A tool changer locks by pushing three 6 mm balls outward through a hollow nose, behind a ring in the tool. Design that nose. Heights are from the mating face, positive toward the tool.

- Housing: seat 17 H6 through a 5 mm wall, entered from the rear; 24 mm cylinder behind it.
- Tool ring: bore 16.6 H8 with a 0.5 mm lead-in, clear to 12.5 mm height.
- Balls: centres at 6.7 mm height, 120° apart, moving from 4.96 to 7.30 mm off the centre line. They must not fall out when no tool is there.
- Cam stem: 9.46 mm, sliding 7.5 mm through the nose.
- Piston: stops against the nose's rear face at -6.5 mm.
- Seals: O-ring 9.5 x 1.5 on the stem, 15 x 1 in the seat; air to 8 bar.
- Pull toward the tool: 1,151 N.
- It is wiped with alcohol, and the balls press on the pocket walls at every change.

Balls working in their pockets call for a hard surface, and alcohol wipes for a stainless one. I choose stainless 420, turned, with the pockets bored soft, then hardened to 54 HRC and ground outside and in the bore.

Entry from the rear lets a flange take the pull: 19.5 mm across and 1.5 mm thick, it bears on the housing wall. Its shank is 0.035 mm oversize for the press fit.

The nose is 16.5 mm across and 11.5 mm long, with a 1.25 mm chamfer to find the ring. The bore is 9.5 mm, 0.04 mm over the stem.

Each pocket is 6.1 mm and narrows through a short cone to 5.85 mm. That stops the ball at 7.48 mm off the centre line, just beyond its working travel.

The two seal grooves overlap in height, which makes the smallest section: 15.4 mm outside, 12 mm inside, 74 mm². At 1,151 N it sees 16 MPa.

The weakest place is the bridge in front of each ball, 1.75 mm thick over a 6.1 mm pocket. Shared evenly, the pull puts 384 N on each. Taken as a beam with free ends, and counting only the 2.25 mm of width inside the chamfer, it sees 384 x 6.1 / 4 / (2.25 x 1.75² / 6) = 510 MPa. At 54 HRC the steel yields at about 1,400 MPa, so it holds.

The model, in FreeCAD:

```python
"""Boss."""

import FreeCAD as App
import Part
from FreeCAD import Vector

EDGE = 0.2  # edge break
LEAD = 0.3  # lead-in of seats and spigots
BOSS_PRESS = 0.035
STEM_PLAY = 0.04  # off the stem; pressing the boss in takes up to half of it back
FRONT_WALL = 5
SEAT_D = 17  # seat of the boss
STEM_RING = (9.5, 1.5)
BOSS_RING = (15, 1)
GROOVE = {1: (0.8, 1.3), 1.5: (1.25, 2)}
BOSS_D, BOSS_L, BOSS_BORE, BOSS_LEAD = 16.5, 11.5, 9.5, 1.25
FLANGE_D, FLANGE_L = 19.5, 1.5
STEM_RING_Z = -4.5
BALL_D, BALL_Z, BALL_COUNT, BALL_ANGLE = 6, 6.7, 3, 75
BALL_ANGLES = [BALL_ANGLE + k * 360 / BALL_COUNT for k in range(BALL_COUNT)]
BALL_MOUTH_D = 5.85  # each pocket narrows to a lip that keeps its ball
BALL_WAY_D = BALL_D + 0.1
BALL_CONE_R, BALL_MOUTH_R = 7.8, 8.15  # where the lip's cone starts and ends
FLANGE_Z = -FRONT_WALL - FLANGE_L
STEM_D = BOSS_BORE - STEM_PLAY


def turned(points):
    """A round piece, from the (radius, height) corners of half its section."""
    corners = [Vector(r, 0, z) for r, z in points]
    section = Part.Face(Part.makePolygon(corners + corners[:1]))
    return section.revolve(Vector(0, 0, 0), Vector(0, 0, 1), 360)


def groove(ring, d, z, inside=False):
    """The groove of an O-ring about height z, for a sealing face of diameter d."""
    depth, width = GROOVE[ring[1]]
    floor, mouth = (d / 2 + depth, 1) if inside else (d / 2 - depth, d / 2 + EDGE)
    return turned([(floor, z - width / 2), (mouth, z - width / 2), (mouth, z + width / 2), (floor, z + width / 2)])


BOSS_RING_Z = GROOVE[BOSS_RING[1]][1] / 2 - FRONT_WALL  # its groove is also the grinding relief under the flange
BALL_WAY = [(BALL_WAY_D / 2, BOSS_BORE / 4), (BALL_WAY_D / 2, BALL_CONE_R), (BALL_MOUTH_D / 2, BALL_MOUTH_R), (BALL_MOUTH_D / 2, SEAT_D / 2)]

boss = turned([
    (BOSS_BORE / 2 + LEAD, FLANGE_Z),
    (FLANGE_D / 2 - EDGE, FLANGE_Z),
    (FLANGE_D / 2, FLANGE_Z + EDGE),
    (FLANGE_D / 2, -FRONT_WALL),
    ((SEAT_D + BOSS_PRESS) / 2, -FRONT_WALL),
    ((SEAT_D + BOSS_PRESS) / 2, 0),
    (BOSS_D / 2, LEAD),  # the blend at its root leads it into its seat
    (BOSS_D / 2, BOSS_L - BOSS_LEAD),
    (BOSS_D / 2 - BOSS_LEAD, BOSS_L),
    (BOSS_BORE / 2 + EDGE, BOSS_L),
    (BOSS_BORE / 2, BOSS_L - EDGE),
    (BOSS_BORE / 2, FLANGE_Z + LEAD),
])
boss = boss.cut(groove(BOSS_RING, SEAT_D, BOSS_RING_Z))
boss = boss.cut(groove(STEM_RING, STEM_D, STEM_RING_Z, inside=True))

# Ball pockets: each lip is a bored cone in place of a spherical undercut
pocket = turned([(0, BALL_WAY[0][1]), *BALL_WAY, (0, BALL_WAY[-1][1])])
for angle in BALL_ANGLES:
    outward = App.Rotation(Vector(0, 0, 1), angle - 90) * App.Rotation(Vector(1, 0, 0), -90)
    boss = boss.cut(pocket.transformed(App.Placement(Vector(0, 0, BALL_Z), outward).toMatrix()))

result = boss.removeSplitter()
Part.show(result)
```
